In a gripper's toggle each rocker is a pair of flat plates, one on either side of links that run in a 6 mm gap, and the pair must fit a window 12.2 mm wide. A plate turns by 76° on a greased, fixed 5 mm pin and holds two 4 mm link pins tightly, in line with it, one 6.5 mm to each side; in the worst case each link pin loads it with 745 N square to that line, and the hole spacing must hold within a 0.01 mm zone for the toggle to lock. Neighbours leave it a strip 8 mm wide, reaching 10.7 mm from the pivot either way. The yearly need is 2,400 plates.

This is a small beam with its largest hole where it bends most, so the pivot section settles it. With a width of 7.2 mm, a thickness of 3 mm and a 5.03 mm hole, the section modulus is about 16.7 mm³. The bending stress is then 745 x 6.5 / 16.7 = 290 MPa. Plain structural steel would be near its yield or past it, and would wear at the pivot. I use 42CrMo4 hardened to 48 HRC.

Two 3 mm plates and the 6 mm gap make 12 mm, which leaves 0.2 mm in the window. The round ends reach 10.1 mm from the pivot.

The end holes are 3.985 mm, a press fit on the 4 mm pins, so the pins join the pair without other fasteners. The pivot hole is 5.03 mm and runs free. The plate is milled from flat bar, and its faces and all three holes are ground after hardening, to hold the spacing. It is symmetrical, so it cannot be fitted the wrong way round.

CAD program (CadQuery, mm):

```python
"""Rocker plate."""

import cadquery as cq

LEAD = 0.3  # lead-in of holes and pins
PIN_TIGHT = 3.985
FORK_W = 6
TOGGLE_W = 12  # across the pair of plates; the link pins' ends lie within it
ARM = 6.5
ROCKER_W = 7.2
ROCKER_T = (TOGGLE_W - FORK_W) / 2  # one plate; the press that joins the pair on its link pins closes on a stop TOGGLE_W high
ROCKER_EYE = 5.03

plate = (
    cq.Workplane("XY")
    .slot2D(2 * ARM + ROCKER_W, ROCKER_W)
    .extrude(ROCKER_T / 2, both=True)
    .faces(">Z")
    .workplane(origin=(0, 0, 0))
    .hole(ROCKER_EYE)
    .faces(">Z")
    .workplane(origin=(0, 0, 0))
    .pushPoints([(-ARM, 0), (ARM, 0)])
    .hole(PIN_TIGHT)
)

# lead-ins at both ends of every hole
plate = plate.edges("%CIRCLE").filter(lambda e: e.IsClosed()).chamfer(LEAD)

result = plate
```
